We need a soft foot for the landing skids of a 1.4 kg drone: four per aircraft, 80,000 a year. It stops the skid sliding and scratching.

It mounts on the skid's lower flange. Take the lower corner of the flange's free edge as datum. The flange is 2 mm thick, measured upright, and its underside rises 8° away from that edge. The edge face leans back 0.36 mm per mm of height, away from the flange. Measured level from the datum, its underside is 9.8 mm wide, and its top is free for 6.9 mm, up to the skid's outer wall. The flange is straight for more than 34 mm, with 5 mm of free height above it. The ground is 3.2 mm below the datum.

In a crooked landing one foot takes the whole weight, 14 N. It meets wet grass, grit, sun and frost.

The flange is the same all along, so one constant section does the job: an extruded EPDM profile, cut to 34 mm. EPDM stands sun, water and frost, and at 80,000 a year a die and a saw cost less than a mould with many cavities.

The section is a hook. Its slot is 2.05 mm high for the 2 mm flange and follows the 8° slope, so the pad sits flat on the ground. A 1.2 mm lip reaches 4 mm over the flange and, with glue, keeps the pad on. It is thin enough to bend open as the pad is pushed on from the edge.

The sole is 5 mm wide and flat, 3.2 mm under the datum. With 14 N on 5 × 34 mm the pressure is only 0.08 MPa, so the rubber hardly sinks. Both lower corners are bevelled, so that the pad slides over grit instead of catching.

The part in OpenSCAD (millimetres):

```openscad
// Foot pad.

$fn = 96;

STRUT = [[110, 31, 47.5, 46, 67, 1.2], [92, 44.1, 61.1, 50, 67.5, 1.2], [86, 48.5, 61.8, 51, 67, 3.2],
         [82, 51.4, 63.1, 52.5, 66.5, 1.2], [14, 76, 86.5, 68, 80, 1.2]];
RUNNER_Z = 3.2;
RUNNER_TILT = 8;
SKID_WALL = 2;
FOOT_LENGTH = 34;
FOOT_W = 8;

// The pad's section round the runner's lower flange, as (x, z) from that flange's edge.
module foot_profile() {
    last = len(STRUT) - 1;
    rise = tan(RUNNER_TILT);
    lean = (STRUT[last][1] - STRUT[last - 1][1]) / (STRUT[last - 1][0] - STRUT[last][0]);
    lip = SKID_WALL + 0.05;
    edge = -lean * SKID_WALL - 0.05;
    polygon([
        [1.6, -RUNNER_Z], [FOOT_W - 1.4, -RUNNER_Z], [FOOT_W, -1.4], [FOOT_W, FOOT_W * rise],
        [0, 0], [edge, lip + edge * rise], [4, lip + 4 * rise],
        [4, lip + 1.2 + 4 * rise], [edge - 1.5, lip + 1], [-1.1, -0.8]
    ]);
}

rotate([90, 0, 0])
    linear_extrude(height = FOOT_LENGTH, center = true)
        foot_profile();
```
